Two ball bearings, 20 x 42 x 12 mm and 40 mm apart between centres, carry the turning neck of a robot, and this part keeps their inner rings apart while a nut on the shaft clamps the stack. It sits in a plain 42 mm housing bore and turns with the 20 mm shaft; the inner rings' faces are 27 mm across. The shaft, with a 0.5 mm chamfer on its end, is pushed in last, when bearings and spacer are already in the housing and nothing else holds the spacer. Two are needed a year, and they run dry, indoors.

Length follows from the bearings: 40 - 12 = 28 mm. The tube is 25 mm outside, so it presses on the inner rings' 27 mm faces and never touches the outer rings. With a 20.3 mm bore its section is 167 mm², and each kilonewton of clamping makes only 6 MPa. Aluminium bar, turned, will do.

Assembly decides the rest. A plain tube could slip 8.5 mm aside in the 42 mm bore and block the shaft. A collar 4 mm wide and 41.5 mm across, halfway along, lets it slip only 0.25 mm, which the shaft's chamfer picks up. Once the shaft is in, the collar runs clear of the housing. It sits at the middle, so the spacer fits either way round.

CAD program (build123d, mm):

```python
"""Pan spacer."""

from collections import namedtuple
from build123d import *

BEARINGS = {"6005": (25, 47, 12, 32), "6004": (20, 42, 12, 27), "6802": (15, 24, 5, 17.9),  # bore, outside, width, over the inner ring
            "F6001": (12, 28, 8, 16.8), "F6000": (10, 26, 8, 14.8), "F608": (8, 22, 7, 12.2)}
Cartridge = namedtuple("Cartridge", "bearing outside flange nose span bore")
PAN_HUB = Cartridge("6004", 54, 78, 8, 40, 13)


def outline(points, mode=Mode.ADD):
    points = [Vector(p) for p in points]
    area = sum(a.cross(b).Z for a, b in zip(points, points[1:] + points[:1]))
    Polygon(*[(p.X, p.Y) for p in (points if area > 0 else points[::-1])], align=None, mode=mode)


def lathe_section(start, outside, inside=(), edge=0.5):
    """Half the section of a turned piece: outside and inside are (diameter, z where it ends); outer corners are chamfered."""
    def steps(rows):
        return [Vector(d / 2, z) for (d, end), begin in zip(rows, [start] + [r[1] for r in rows]) for z in (begin, end)]
    points, broken = steps(outside) + steps(inside or [(0, outside[-1][1])])[::-1], []
    for a, b, c in zip(points[-1:] + points, points, points[1:] + points[:1]):
        sharp = b.X > 0 and (b - a).cross(c - b).Z > 0 and min((b - a).length, (c - b).length) > 1.9 * edge > 0
        broken += [b + (a - b).normalized() * edge, b + (c - b).normalized() * edge] if sharp else [b]
    with BuildSketch(Plane.XZ) as section:
        outline(broken)
    return section.sketch


hub = PAN_HUB

bore, outer, width, _ = BEARINGS[hub.bearing]
length = hub.span - width
with BuildPart() as tube:
    revolve(lathe_section(0, [(bore + 5, length / 2 - 2), (outer - 0.5, length / 2 + 2), (bore + 5, length)], [(bore + 0.3, length)]), Axis.Z)

result = tube.part
```
